- Turntable of a robot's lidar. It carries the ranging module and its hood, is driven by a belt, and tells a sensor its angle and zero position.
- Datum: the bearing's axis and lower face.
- Bearing: 17 × 26 × 5 mm, inner ring fixed.
- Ranging module: underside at 12.5, 2 mm screws at (±15, -6). Its 11 mm coil hangs down to 6.5 on the axis and must face a fixed coil below.
- Hood: 33.5 mm radius, foot at 8.3, 2 mm screws at (±25.5, -8), seat at 22.
- Slotted sensor: slot 4.6 mm wide at 21 mm radius, open upward, from 2.8 to 5.5. Its body is 4.4 mm wide along the turn and reaches from 15.6 to 24.6 mm from the axis.
- Belt: round, 1.5 mm, at height 3. Motor pulley 10 mm pitch diameter, about 1,950 rpm; 360 rpm wanted.
- Room: 36 mm radius, but 34.1 mm from 0.7 to 5.3, where the motor pulley stands 40 mm from the axis; nothing below -1.
- Torque 0.003 N m.
- 60,000 a year.

Everything that must run true to the axis is in one moulding: bearing seat, pulley, sensor teeth and module seats. Glass-filled PA6 keeps its shape and holds the glued bearing.

The speed asks for 1,950 / 360 = 5.4, so the belt runs at 54 mm pitch diameter. The pulley hangs round the bearing at the same height, which keeps the turntable low and the belt's pull in the bearing's plane.

Between pulley and bearing, 15 teeth hang 3 mm down into the sensor's slot. Fourteen are 3.6 mm wide and one is 1.6 mm, which marks zero.

The sensor's outer corners reach 24.70 mm radius, and they set the pulley's inner wall: it has 25.1 mm radius at the deck and 25.3 mm at its foot, and passes the corners with 0.4 mm. A wall 0.4 mm further in would leave 0.04 mm, less than the play in the bearing's seat, and would rub. 1 mm of wall remains behind the belt groove.

The bearing seat has 0.12 mm of play for glue and a shoulder above. A 12 mm hole in the 1.8 mm deck lets the module's coil through to the fixed one. Two short bosses carry the module, and two posts reach up to the hood's screws.

It is injection moulded, with two slides for the belt groove.

The part in build123d (millimetres):

```python
"""Lidar rotor. The bearing's lower face is at z = 66."""

import math
from build123d import *
from build123d.topology import topo_explore_connected_faces

DRAFT = 0.6
CORNER_R = 1  # inside corners between walls
PILOT = {2: 1.6, 2.5: 2.0, 3: 2.4}  # cored holes for thread-forming screws
BOSS = {2: 4.6, 2.5: 5.6, 3: 6.4}
SEAT = 0.12  # play in a glued seat
LIDAR_R = 33.5
ROTOR_Z = 72.5
BELT_Z = 69
BELT_D = 1.5
ROTOR_PULLEY = 54
LIDAR_BEARING_Z = 66
INDEX_R, INDEX_TEETH, INDEX_TOOTH, ZERO_TOOTH = 21, 15, 3.6, 1.6
RANGER_Z, RANGER_SCREWS, HOOD_SCREWS, HOOD_POST_Z = 78.5, [(-15, -6), (15, -6)], [(-25.5, -8), (25.5, -8)], 88
BEARING = {"683": (3, 7, 3), "684": (4, 9, 4), "688": (8, 16, 5), "6803": (17, 26, 5)}


def around(angle, r, centre=(0, 0)):
    """The point r from centre, angle counted from +x."""
    return centre[0] + r * math.cos(math.radians(angle)), centre[1] + r * math.sin(math.radians(angle))


def rects(points, w, h, r=0, turn=0):
    with BuildSketch() as outline:
        with Locations(*[Location((*p[:2], 0), p[2] if len(p) > 2 else turn) for p in points]):
            RectangleRounded(w, h, r) if r else Rectangle(w, h)
    return outline.sketch


def discs(d, *points):
    with BuildSketch() as outline:
        with Locations(*(points or [(0, 0)])):
            Circle(d / 2)
    return outline.sketch


def edges_at(edges, z):
    return edges.filter_by_position(Axis.Z, z - 0.01, z + 0.01)


def inside_corners(edges, z):
    """Those of the edges in which a wall meets a floor or roof at z."""
    square = lambda edge, faces: abs(faces[0].normal_at(edge @ 0.5).dot(faces[-1].normal_at(edge @ 0.5))) < 0.1
    return [edge for edge in edges_at(edges, z) if square(edge, [Face(f) for f in topo_explore_connected_faces(edge)]) and edge.is_interior]


def prism(outline, z0, z1, draft=None, r=0):
    """The outline drawn from z0 to z1 and narrowing on the way; steps up to 3 high stay square. r rounds the edges at z1."""
    draft, solids = (DRAFT if abs(z1 - z0) > 3.001 else 0) if draft is None else draft, []
    for face in outline.faces():
        solid = Solid.extrude(face.moved(Location((0, 0, z0))), (0, 0, z1 - z0))
        sides = [f for f in solid.faces() if abs(f.normal_at().Z) < 0.01]
        solids.append(solid.draft(sides, Plane((0, 0, z0), z_dir=(0, 0, z1 - z0)), draft) if draft else solid)
    return [solid.fillet(r, edges_at(solid.edges(), z1)) if r else solid for solid in solids]


def pad(outline, z0, z1, draft=None, on=Plane.XY, mode=Mode.ADD, r=0):
    add([solid.moved(on.location) for solid in prism(outline, z0, z1, draft, r)], mode=mode)


def spun(profile, arc=360, start=0):
    """The profile (r, z) turned about z."""
    return Solid.revolve(Face(Wire.make_polygon([(*around(start, r), z) for r, z in profile])), arc, Axis.Z)


def turned(profile, points=((0, 0),), mode=Mode.ADD, on=Plane.XY):
    solid = spun(profile)
    add([solid.moved(on.location * Location((*p, 0))) for p in points], mode=mode)


def bores(points, d, z0, z1, lead=0.3, on=Plane.XY):
    """Holes from their mouth at z0 to z1, with a lead-in."""
    step = math.copysign(lead, z1 - z0)
    turned([(0, z0), (d / 2 + lead, z0), (d / 2, z0 + step), (d / 2, z1), (0, z1)], points, Mode.SUBTRACT, on)


def bosses(points, size, z0, z1, depth=None, draft=DRAFT):
    """Screw bosses from their root at z0 to their face at z1, cored down to the root unless a depth is given."""
    pad(discs(BOSS[size] + abs(z1 - z0) * draft / 30, *points), z0, z1, draft if abs(z1 - z0) > 3.001 else 0)
    bores(points, PILOT[size], z1, z1 + math.copysign(depth, z0 - z1) if depth else z0)


def belt_groove(pitch_d, rim):
    """The outside of a pulley in r and z, from below."""
    floor = (pitch_d - BELT_D) / 2
    return [(rim, BELT_Z - 2.3), (rim, BELT_Z - 1.3), (floor, BELT_Z - 0.5), (floor, BELT_Z + 0.5), (rim, BELT_Z + 1.3)]


_, outside, width = BEARING["6803"]
deck, rim, seat = ROTOR_Z + 1.8, ROTOR_PULLEY / 2 + 0.9, LIDAR_BEARING_Z + width
with BuildPart() as rotor:
    turned([(6, deck), (6, ROTOR_Z), (11.5, ROTOR_Z), (11.5, seat), ((outside + SEAT) / 2, seat), ((outside + SEAT) / 2, LIDAR_BEARING_Z + 1), (outside / 2 + 0.3, LIDAR_BEARING_Z + 0.7), (outside / 2 + 1.8, LIDAR_BEARING_Z + 0.7), (outside / 2 + 2, ROTOR_Z),
            (rim - 2.8, ROTOR_Z), (rim - 2.6, BELT_Z - 2.3), *belt_groove(ROTOR_PULLEY, rim), (rim + 0.1, ROTOR_Z), (LIDAR_R, ROTOR_Z), (LIDAR_R, deck)])  # the pulley's inner wall clears the slotted sensor's corners
    fillet(inside_corners(rotor.edges(), ROTOR_Z), CORNER_R)
    zero, *others = [(*around(360 * k / INDEX_TEETH, INDEX_R), 360 * k / INDEX_TEETH) for k in range(INDEX_TEETH)]
    pad(rects(others, 1.2, INDEX_TOOTH) + rects([zero], 1.2, ZERO_TOOTH), ROTOR_Z, ROTOR_Z - 3)  # teeth for the slotted sensor; the narrow one marks zero
    bosses(RANGER_SCREWS, 2, deck, RANGER_Z, RANGER_Z - ROTOR_Z)
    bosses(HOOD_SCREWS, 2, deck, HOOD_POST_Z, 7.5, 1.2)

result = rotor.part
```
